- Ten a year of a cross member that holds the rear edges of two thin side plates apart, on a sledge that collects soil.
- Datum: midway between the plates, on the line of their rear edges. x runs across, a up along the edges (61° to the ground), d square to them, into the frame.
- Plate inner faces: 79.5 mm apart at the datum. Each closes by 3.2° going up and opens by 0.7° going in.
- Bolts: M3 through each plate at a ±5, d 8, put in from outside with one tool.
- Nothing may stand out behind the edge line.
- People grasp it to lift the full sledge: 15 N at mid-span, square to the edges.
- Dusty, up to 120 °C.

A hand's pull is the main load here. A flat web of 1 mm 5052-H32, 20.4 mm wide, lies level with the plates' rear edges. Taken as simply supported, it sees 15 × 79.5 / 4 = 298 N mm on a modulus of 20.4 / 6 = 3.4 mm³. That is 88 MPa, under half the yield of about 190, so it needs no stiffening bead.

The ends are bent into flanges that follow the plates' lean, so the bolts pull them flat. Pressed M3 nuts in 4.2 mm holes let one tool do the bolting from outside. They need 4.8 mm of metal to a free edge: the flanges run 13 mm deep, 5 mm past the bolts, and the width leaves 5.2 mm at each end.

Laser cutting and two bends suit ten a year, and the odd angles cost nothing extra. Anodising protects it from the dust.

CAD program (CadQuery, mm):

```python
"""Rear cross bracket. The origin is the brief's datum; y runs down the edges, so a is -y, and z is d."""

from math import asin, atan2, cos, degrees, radians, sin, tan
import cadquery as cq

SHEET = 1
BEND_R = 1
CORNER_R = 2
PRESS_HOLE = {2: 3.2, 3: 4.2}
PLATE_X, PLATE_LEAN, PLATE_TOE = 42.9, 3.1, 0.9
PLATE_REAR = 2.5
KNEE_Z, BROW = 37.5, (80.5, 179.5)
REAR_W, REAR_FLANGE, REAR_BOLT_DROP, REAR_BOLTS = 20.4, 13, 8, (-5, 5)  # flanges long enough for their pressed nuts
REAR_SLOPE = degrees(atan2(BROW[1] - KNEE_Z, BROW[0] - PLATE_REAR))


def slope(y, z, angle):
    """x across, y forward and rising at the angle, z square to both."""
    return cq.Plane(origin=(0, y, z), xDir=(1, 0, 0), normal=(0, -sin(radians(angle)), cos(radians(angle))))


def across(origin, normal, point):
    """Where a line along x through the point meets the plane."""
    point = cq.Vector(*point)
    return point + cq.Vector((origin - point).dot(normal) / normal.x, 0, 0)


def polar(radius, angle):
    return radius * cos(radians(angle)), radius * sin(radians(angle))


# a bracket's own frame: on the outside of its web, z toward the flanges
rear = slope(PLATE_REAR, KNEE_Z, REAR_SLOPE)
frame = cq.Plane(origin=rear.toWorldCoords((0, REAR_W / 2, 0)), xDir=(1, 0, 0), normal=rear.zDir * -1)

# the right-hand plate in the frame's coordinates
normal = cq.Vector(1, tan(radians(PLATE_TOE)), tan(radians(PLATE_LEAN))).normalized()
out = cq.Vector(normal.dot(frame.xDir), normal.dot(frame.yDir), normal.dot(frame.zDir))
plate = frame.toLocalCoords(cq.Vector(PLATE_X, 0, 0))
lining = plate - out * SHEET

# the axis of the bend, and its two ends
up = cq.Vector(0, 0, 1)
way = up.cross(out).normalized()
centre = across(lining - out * (BEND_R + SHEET / 2), out, (0, 0, SHEET + BEND_R))
start, end = [
    centre + way * (across(lining, out, (0, y, 0)) - centre).dot(way) for y in (-REAR_W / 2, REAR_W / 2)
]

# the bend and its flange, in one section
lean = degrees(asin(out.z))
middle = (lean - 90) / 2
length = REAR_FLANGE - BEND_R - SHEET
cheek = (
    cq.Workplane(cq.Plane(origin=end, xDir=way.cross(up), normal=way * -1))
    .moveTo(0, -BEND_R - SHEET)
    .threePointArc(polar(BEND_R + SHEET, middle), polar(BEND_R + SHEET, lean))
    .line(*polar(length, lean + 90))
    .line(*polar(-SHEET, lean))
    .line(*polar(-length, lean + 90))
    .threePointArc(polar(BEND_R, middle), (0, -BEND_R))
    .close()
    .extrude((end - start).Length)
    .edges(cq.selectors.ParallelDirSelector(out))
    .fillet(CORNER_R)
)
for b in REAR_BOLTS:
    bolt = across(plate, out, (0, b, REAR_BOLT_DROP))
    cheek = cheek.cut(
        cq.Workplane(cq.Plane(origin=bolt, normal=out)).circle(PRESS_HOLE[3] / 2).extrude(2 * SHEET, both=True)
    )

# half of the web
web = (
    cq.Workplane("XY")
    .polyline([(0, start.y), (start.x, start.y), (end.x, end.y), (0, end.y)])
    .close()
    .extrude(SHEET)
)

result = web.union(cheek).mirror("YZ", union=True)
```
